This piece turns on a robot arm's axis 1 and carries its shoulder, axis 2. Datum: axis 1 at the lower reducer's seat; x right, y forward, z up.

- Both reducers: 284 mm spigot sunk 25 mm, sixteen M12 on 318 mm. Axis 2 lies along x at y 175, z 333, its seat at x 60.
- Each is driven through a greased 108-tooth gear and 32-tooth pinion, module 2.5.
- Both motors: 150 mm square, 130 mm spigot, four M10 on 165 mm, faces 163 mm behind the reducers' seats; at y −175, and at y 16.4, z 407.
- A fixed 75 mm cable sleeve rises through axis 1 in a 75 x 95 x 10 seal. Leads leave to the right, under a cover that stands 84 mm off the face at x 60, from y −84 to 72 and z 114 to 236, on four M4: y −70 and 59 at z 126, y −38 and 8 at z 223.
- Hose bracket, on the right: M12 at x 186, y ±68, z 44. The same threads at x −186 are spare.
- The piece turns ±185° over the fixed base's connector box, which stands behind axis 1 from 196 mm out and reaches up to z 2.

Peak torque is 7,000 N m per axis. Ten a year.

Two reducers, two motors and two grease-tight gear rooms have to keep exact distances. A weldment would need many sealed seams and stress relief. One sand casting in iron does it with two cores, it is stiff, and its weight sits near axis 1, where it does little harm.

A drum of 178 mm radius surrounds each gear. The gear room inside is 144 mm in radius and 86 mm deep, under a 22 mm roof. The upright joins the drums on a sloping back and is hollow for the leads, with a window in each side.

The lower drum has no lug at its front. One at z 6 to 26 would pass only 4 mm above the base's connector box. Two sand castings can each be 2 mm out, so it might strike, and nothing needs fixing there. The casting's lowest metal that turns over the box is the hose bracket's pads, nearly 17 mm above it.

At peak torque each M12 carries 7,000 / 0.159 / 16 = 2.8 kN across the joint, which friction holds.

The seats of reducers and motors are milled, with 20° ramps so that O-rings enter uncut. Each gear room has two M10 grease plugs on 16 mm spot faces, since their sealing rings would leak on cast skin. The lower room's fill plug is on the left, at x −118, y 50, so axis 1 can be greased with the cable cover on. At x 106, y −72 it would lie under that cover, with 8.5 mm free above its head: too little for a hexagon key. At x −106, y 72 a key has room, but the upper motor's pad, which ends at x −103, would block the spot facer from above. At x −118 the 16 mm cutter passes the pad with 7 mm to spare, and the motor hangs over 200 mm above the plug.

The model, in build123d:

```python
"""Column."""

import math
from collections import namedtuple
from functools import cache
from build123d import *

Bolts = namedtuple("Bolts", "pcd count m start", defaults=[0])
Servo = namedtuple("Servo", "side length flange spigot shaft reach key bolts")
Cycloid = namedtuple("Cycloid", "spigot sunk od flange body length output case_bolts output_bolts ratio")
PITCH = {3: 0.5, 4: 0.7, 5: 0.8, 6: 1, 8: 1.25, 10: 1.5, 12: 1.75, 16: 2, 20: 2.5}
MILLED = 0.13  # a large seat, circled with an end mill, is bored this much over its spigot's nominal size
LEAD = 0.5  # lead-in chamfer; other cut edges that a hand meets are broken 0.3 at the bench before coating, and drawn square
RAMP_ANGLE = 20
REDUCER_RAMP = 4
MOTOR_RAMP = 2
SPOT_FACE_D, SPOT_FACE_DEPTH = 16, 2  # the seat of a grease plug's sealing ring, cut under the cast skin
FOOT_Z, SHOULDER_Y, SHOULDER_Z = 500, 175, 575
MAIN_SERVO = Servo(150, 245, 16, 130, 32, 58, 10, Bolts(165, 4, 10, 45))
MAIN = Cycloid(284, 25, 350, 30, 290, 75, 250, Bolts(318, 16, 12, 11.25), Bolts(200, 12, 16, 15), 56)
RECESS = 5  # a cycloidal output sinks this far into its link
MODULE = 2.5
GEAR_TEETH = 108
PINION_TEETH = 32
MOTOR_OFFSET = MODULE * (GEAR_TEETH + PINION_TEETH) / 2
MOTOR_SEAT = 163
BASE_H = 172
SLEEVE_D = 75
COLUMN_Z = FOOT_Z + BASE_H - RECESS + MAIN.length
A2_Z, A2_SEAT_X, A2_MOTOR_ANGLE = FOOT_Z + SHOULDER_Z - COLUMN_Z, 60, 155
DRUM_R, DRUM_H, CHAMBER_R, CHAMBER_H, PINION_ROOM = 178, 108, 144, 86, 52
A2_MOTOR = (SHOULDER_Y + MOTOR_OFFSET * math.cos(math.radians(A2_MOTOR_ANGLE)), A2_Z + MOTOR_OFFSET * math.sin(math.radians(A2_MOTOR_ANGLE)))
PAD_X, PAD_Y, PAD_Z, PAD_SIZE = 186, (-68, 68), 44, 52
LUG_Y, LUG_Z, LUG_X = (-40, -14), (248, 290), 122
SEAL_D, SEAL_H = 95, 10
CABLE_COVER_SCREWS = [(-70, 126), (59, 126), (-38, 223), (8, 223)]
A1_PLUGS, A1_PLUG_Z, A2_PLUGS = [(-118, 50), (-106, -72)], 102.5, [(SHOULDER_Y, A2_Z + dz) for dz in (112, -112)]  # axis 1: fill and vent, clear of cable cover and motor pad; axis 2: fill and drain
UP = (Align.CENTER, Align.CENTER, Align.MIN)
DOWN = (Align.CENTER, Align.CENTER, Align.MAX)
FLIP = Rot(180, 0, 0)
X, Y, Z = Vector(1, 0, 0), Vector(0, 1, 0), Vector(0, 0, 1)
CUT = Mode.SUBTRACT


def frame(origin, z, x):
    return Plane(origin, x_dir=x, z_dir=z).location


def polar(r, angle):
    return r * math.cos(math.radians(angle)), r * math.sin(math.radians(angle))


def spots(points, z=0, on=Location(), flip=False):
    """Places at (x, y) points of a frame; flip turns them over."""
    return [on * Pos(x, y, z) * (FLIP if flip else Location()) for x, y in points]


def ring(bolts, z=0, on=Location(), flip=False):
    return spots([polar(bolts.pcd / 2, bolts.start + 360 * k / bolts.count) for k in range(bolts.count)], z, on, flip)


def outline(points, on=Location()):
    """A face through (x, y) or (x, y, corner radius)."""
    face = Face(Wire.make_polygon([p[:2] for p in points]))
    for p in points:
        if len(p) > 2 and p[2]:
            face = face.fillet_2d(p[2], [face.vertices().sort_by_distance((p[0], p[1], 0))[0]])
    return on * (face if face.normal_at().Z > 0 else -face)


def oblong(x0, x1, y0, y1, r=0, on=Location()):
    return outline([(x0, y0, r), (x1, y0, r), (x1, y1, r), (x0, y1, r)], on)


def profile(points, on=Location()):
    """The half section of a turned shape, through (r, z) or (r, z, chamfer)."""
    out = []
    for before, p, after in zip(points[-1:] + points, points, points[1:] + points):
        here = Vector(p[0], 0, p[1])
        out += [here + (Vector(q[0], 0, q[1]) - here).normalized() * p[2] for q in (before, after)] if len(p) > 2 else [here]
    return on * Face(Wire.make_polygon(out))


def turn(points, on=Location(), mode=Mode.ADD):
    revolve(profile(points, on), Axis(on), mode=mode)


def rod(d, z0, z1, on=Location(), mode=Mode.ADD):
    with Locations(on * Pos(0, 0, min(z0, z1))):
        Cylinder(d / 2, abs(z1 - z0), align=UP, mode=mode)


def drill(places, d, depth):
    with Locations(*places):
        Cylinder(d / 2, depth, align=DOWN, mode=CUT)


def tap(places, m, depth):
    """Blind threads, each with its core hole and the drill's point."""
    core, end = (m - PITCH[m]) / 2, depth + 3 * PITCH[m]
    hole = Solid.revolve(profile([(0, 0), (m / 2, 0), (m / 2, -depth), (core, -depth), (core, -end), (0, -end - core * math.tan(math.radians(20)))]), 360, Axis.Z)
    with Locations(*places):
        add(hole, mode=CUT)


def seat(d, depth, on=Location(), lead=LEAD, angle=45):
    """A bore with a lead-in, sunk from the frame's origin."""
    turn([(0, 0), (d / 2 + lead * math.tan(math.radians(angle)), 0), (d / 2, -lead), (d / 2, -depth), (0, -depth)], on, CUT)


def drafted(shape, z0, z1, on=Location(), draft=1.5):
    """A prism from z0 to z1 that is widest at the parting z = 0; shape(inset) gives its outline."""
    levels = sorted({z0, z1} | ({0} if z0 < 0 < z1 else set()))
    loft([on * Pos(0, 0, z) * shape(abs(z) * math.tan(math.radians(draft))) for z in levels], ruled=True)


SIDE = frame((0, 0, 0), X, Y)  # sketches in y and z
A1_SEAT = frame((0, 0, 0), -Z, -Y)  # Z runs to the reducer's output, X to the motor
A2_SEAT = frame((A2_SEAT_X, SHOULDER_Y, A2_Z), X, (0, *polar(1, A2_MOTOR_ANGLE)))
A1_MOTOR_FACE = frame((0, -MOTOR_OFFSET, MOTOR_SEAT), -Z, -X)  # Z runs along the shaft, X to the plugs
A2_MOTOR_FACE = frame((A2_SEAT_X - MOTOR_SEAT, *A2_MOTOR), X, -Y)
COLUMN_LEFT = A2_SEAT_X - DRUM_H
WEB_HOLLOW, WEB_WALL = [(-72, 118, 6), (186, 118, 6), (236, 164, 4), (175, 200), (40, 300), (-9, 300, 4)], 14
WEB_WINDOW = [(-56, 122, 6), (46, 122, 6), (46, 168, 10), (4, 208, 10), (-32, 208, 10)]


def column_web(i):
    """The upright: a drum round axis 2 that leans on a sloping back."""
    r = DRUM_R - i
    front, back = [(SHOULDER_Y + y, A2_Z + z) for y, z in (polar(r, -48), polar(r, 160))]
    edges = [Edge.make_three_point_arc(front, (SHOULDER_Y + polar(r, 50)[0], A2_Z + polar(r, 50)[1]), back)]
    feet = [back, (-108 + i, 60), (138 - i, 60), front]
    return Face(Wire(edges + [Edge.make_line(a, b) for a, b in zip(feet, feet[1:])]))


@cache
def column_outside():
    pad = MAIN_SERVO.side / 2 + 3
    with BuildPart() as column:
        turn([(0, 0), (DRUM_R, 0), (DRUM_R, DRUM_H - 18), (DRUM_R - 4, DRUM_H - 9), (DRUM_R - 14, DRUM_H - 4), (0, DRUM_H)])
        drafted(column_web, COLUMN_LEFT, A2_SEAT_X, SIDE)
        drafted(lambda i: oblong(i - pad, pad - i, i - pad, pad - i, 16, Pos(*A2_MOTOR)), A2_SEAT_X - MOTOR_SEAT, 30, SIDE)
        turn([(0, 24), (56, 26), (66, 38), (70, 118), (pad - 3, MOTOR_SEAT - 22), (0, MOTOR_SEAT - 22)], Pos(0, -MOTOR_OFFSET))
        drafted(lambda i: outline([(i - pad, MOTOR_SEAT), (i - pad, MOTOR_SEAT - 24 + i), (-22, 52 + i, 10), (pad - i, 52 + i), (pad - i, MOTOR_SEAT)], Pos(-MOTOR_OFFSET, 0)), -pad, pad, SIDE)
        drafted(lambda i: oblong(LUG_Y[0] + i, LUG_Y[1] - i, LUG_Z[0] + i, LUG_Z[1] - i, 5), 0, LUG_X, SIDE)
        for y in PAD_Y:
            drafted(lambda i: oblong(i - PAD_SIZE / 2 - 4, PAD_SIZE / 2 + 4 - i, i - PAD_SIZE / 2 - 4, PAD_SIZE / 2 + 4 - i, 10, Pos(y, PAD_Z)), -PAD_X, PAD_X, SIDE)
            fillet(column.edges(Select.NEW), 5)
    return column.part


def gear_chamber():
    """The room for centre gear and pinion, in a reducer's seat frame."""
    with BuildPart() as room:
        turn([(0, 0), (MAIN.spigot / 2 - 4, 0), (MAIN.spigot / 2 - 4, -MAIN.sunk - 4), (CHAMBER_R, -MAIN.sunk - 10), (CHAMBER_R, 8 - CHAMBER_H), (CHAMBER_R - 8, -CHAMBER_H), (0, -CHAMBER_H)])
        turn([(0, -38), (PINION_ROOM - 5, -38), (PINION_ROOM, -43), (PINION_ROOM + 3, -MOTOR_SEAT), (0, -MOTOR_SEAT)], Pos(MOTOR_OFFSET, 0))
    return room.part


@cache
def column_room():
    with BuildPart() as room:
        extrude(outline(WEB_HOLLOW, SIDE * Pos(0, 0, COLUMN_LEFT + WEB_WALL)), DRUM_H - 2 * WEB_WALL - 2)
        rod(2 * DRUM_R - 8, -DRUM_H, 0, A2_SEAT, CUT)
        with Locations(A1_SEAT, A2_SEAT):
            add(gear_chamber())
        rod(SLEEVE_D + 5, 0, DRUM_H + 30)
        extrude(outline(WEB_WINDOW, SIDE * Pos(0, 0, COLUMN_LEFT - 2)), DRUM_H + 2)
    return room.part


with BuildPart() as column:
    add(column_outside())
    add(column_room(), mode=CUT)
    for reducer, motor in ((A1_SEAT, A1_MOTOR_FACE), (A2_SEAT, A2_MOTOR_FACE)):
        seat(MAIN.spigot + MILLED, MAIN.sunk + 10, reducer, REDUCER_RAMP, RAMP_ANGLE)
        tap(ring(MAIN.case_bolts, 0, reducer), 12, 24)
        seat(MAIN_SERVO.spigot + MILLED, 9, motor * FLIP, MOTOR_RAMP, RAMP_ANGLE)
        tap(ring(MAIN_SERVO.bolts, 0, motor, True), 10, 16)
    seat(SEAL_D, SEAL_H, A1_SEAT * Pos(0, 0, -CHAMBER_H))
    tap(spots(CABLE_COVER_SCREWS, A2_SEAT_X, SIDE), 4, 10)
    tap(spots([(y, PAD_Z) for y in PAD_Y], PAD_X, SIDE) + spots([(y, PAD_Z) for y in PAD_Y], -PAD_X, SIDE, True), 12, 18)
    drill(spots(A2_PLUGS, COLUMN_LEFT, SIDE, True), SPOT_FACE_D, SPOT_FACE_DEPTH)
    drill(spots(A2_PLUGS, COLUMN_LEFT, SIDE, True), 10, DRUM_H - CHAMBER_H)
    drill(spots(A1_PLUGS, DRUM_H), SPOT_FACE_D, DRUM_H - A1_PLUG_Z)
    drill(spots(A1_PLUGS, A1_PLUG_Z), 10, A1_PLUG_Z - CHAMBER_H)

result = column.part
```
